Two linear guides carry the torch carriage along a welded gantry beam. The beam is a rectangular steel tube with 6 mm walls, and its front face is neither flat nor straight enough for them. Design what goes between tube and guide.

Heights are from the tube's underside, lengths from its middle. The guides' centre lines lie at 15 and 175 mm; the tube's face is flat only from 12 to 188 mm. Each guide is 1,750 mm long and 30 mm wide, with 35 M5 screws at a 50 mm pitch, symmetrical about the middle. The screws reach 12.5 mm behind the guide.

The carriage pulls the upper guide forwards with up to 0.8 kN. Both guides must lie in one plane. We build 120 beams a year, with two guides each.

The tube can't give two guides one plane, but a strip under each can, if it's finished after welding. Each strip is as long and wide as its guide, 1,750 x 30 mm, so the guide is backed over its whole length and at every screw.

It's sawn from 6 mm flat bar in S235, which welds to the tube. A straight jig holds it during welding, so 0.4 mm is enough to grind off, leaving 5.6 mm. Both strips are ground in one clamping.

The 35 M5 threads are tapped last. Strip and wall together give 11.6 mm of thread, which takes nearly all of the screws' 12.5 mm. The lower strip overhangs the tube's rounded corner by 12 mm, but its screw holes still fall on the flat.

The model, in CadQuery:

```python
"""Guide seat. z = 0 is the guide's centre line, 15 or 175 mm above the tube's underside; y runs from the ground face back to the tube.

Each guide is clocked level from the ground strip on top of the tube, which carries the carriage's rack, while its screws are drawn.
"""

import cadquery as cq

SEAT_T = 5.6
GUIDE_L = 1750
GUIDE_W = 30
GUIDE_PITCH = 50
GUIDE_SCREWS = [GUIDE_PITCH * k for k in range(-17, 18)]

result = (
    cq.Workplane("XZ")
    .rect(GUIDE_L, GUIDE_W)
    .pushPoints([(x, 0) for x in GUIDE_SCREWS])
    .circle(5 / 2)
    .extrude(-SEAT_T)
)
```
